We want a cover for a drone's flight controller that keeps sun and draught off its barometer and motion sensors. Thirty a year.

Datum: middle of the board's top face. The board is 58 × 78 × 1.6 mm. Four M3 screws on a 45 mm square hold board and cover together on soft mounts; 4 mm or more of each M3 × 8 screw must remain below the board. The mounts are tuned, so keep the cover under 15 g.

Plugs enter from above. Rows of six stand at x = ±25 mm, each plug 5 mm wide at 6 mm pitch along y and 5 mm across. At y = 35 mm there are plugs at x = ±16 mm, and at y = -35 mm at x = 0 and 16 mm, up to 13 × 6.5 mm. A USB-C plug, 12 × 6 mm, enters the +y edge with its axis 1.6 mm up. A foam pad 4 mm thick must hang over the barometer at (-7, 11) and touch it; the chip is about 0.8 mm high.

The foam sets the height. With the roof's underside 4.5 mm above the board, a 4 mm pad reaches down to 0.5 mm and presses lightly on the barometer.

Walls and roof are 1.6 mm thick. The skirt comes down past the board's edge with 0.4 mm of play, to keep draughts out. Outside, the hood is 62 × 82 mm. In PA12 it weighs about 10 g, which suits the mounts. Printing from nylon powder needs no mould for thirty a year, and makes all the openings at once.

Two slots of 6.5 × 35.5 mm and two of 46 × 7.5 mm in the roof free the plugs, and a 13 mm wide notch in one end wall takes the USB plug.

Each screw sits in a sunk post, with its head on a floor 2 mm above the board. After 2 mm of floor and 1.6 mm of board, an M3 × 8 screw has 4.4 mm left for the mount.

The model, in build123d:

```python
"""Flight hood. It stands on the flight controller at its four screws, keeps sun and draught off the sensors, and leaves the plugs free."""

from build123d import *

M3_CLEAR = 3.4
PCB_T = 1.6
FLIGHT_W, FLIGHT_L, FLIGHT_PCD = 58, 78, 45  # M3 on a 45 square
FLIGHT_OUT_X = 25
FLIGHT_OUT_PITCH = 6
FLIGHT_PORT_X = 16
FLIGHT_PORT_Y = 35
HOOD_ROOM = 4.5
HOOD_WALL = 1.6
HOOD_FOOT = 2
UP = (Align.CENTER, Align.CENTER, Align.MIN)
SIDES = (-1, 1)


def both(values):
    return [s * v for v in values for s in SIDES]


FLIGHT_HOLES = [(x, y) for x in both([FLIGHT_PCD / 2]) for y in both([FLIGHT_PCD / 2])]

x, y, top = FLIGHT_W / 2 + 0.4, FLIGHT_L / 2 + 0.4, HOOD_ROOM + HOOD_WALL
with BuildPart() as hood:
    with BuildSketch(Plane.XY.offset(-PCB_T)):
        RectangleRounded(2 * (x + HOOD_WALL), 2 * (y + HOOD_WALL), 4)
    extrude(amount=top + PCB_T)
    with BuildSketch(Plane.XY.offset(-PCB_T)):
        RectangleRounded(2 * x, 2 * y, 4 - HOOD_WALL)
    extrude(amount=HOOD_ROOM + PCB_T, mode=Mode.SUBTRACT)
    with Locations(*FLIGHT_HOLES):
        Cylinder(3.6, HOOD_FOOT, align=UP)
    with Locations(*[(*at, HOOD_FOOT - 0.5) for at in FLIGHT_HOLES]):
        Cylinder(4.3, HOOD_ROOM - HOOD_FOOT + 0.5, align=UP)
    with Locations(*[(*at, top) for at in FLIGHT_HOLES]):
        CounterBoreHole(M3_CLEAR / 2, 3.1, top - HOOD_FOOT)
    with BuildSketch(Plane.XY.offset(HOOD_ROOM)):
        with GridLocations(2 * FLIGHT_OUT_X + 1, 0, 2, 1):
            RectangleRounded(6.5, 6 * FLIGHT_OUT_PITCH - 0.5, 1)
        with GridLocations(0, 2 * FLIGHT_PORT_Y, 1, 2):
            RectangleRounded(2 * FLIGHT_PORT_X + 14, 7.5, 1)
    extrude(amount=HOOD_WALL, mode=Mode.SUBTRACT)
    with Locations((0, y, 1.6)):  # for a USB-C plug
        Box(13, 3 * HOOD_WALL, 6.5, mode=Mode.SUBTRACT)

result = hood.part
```
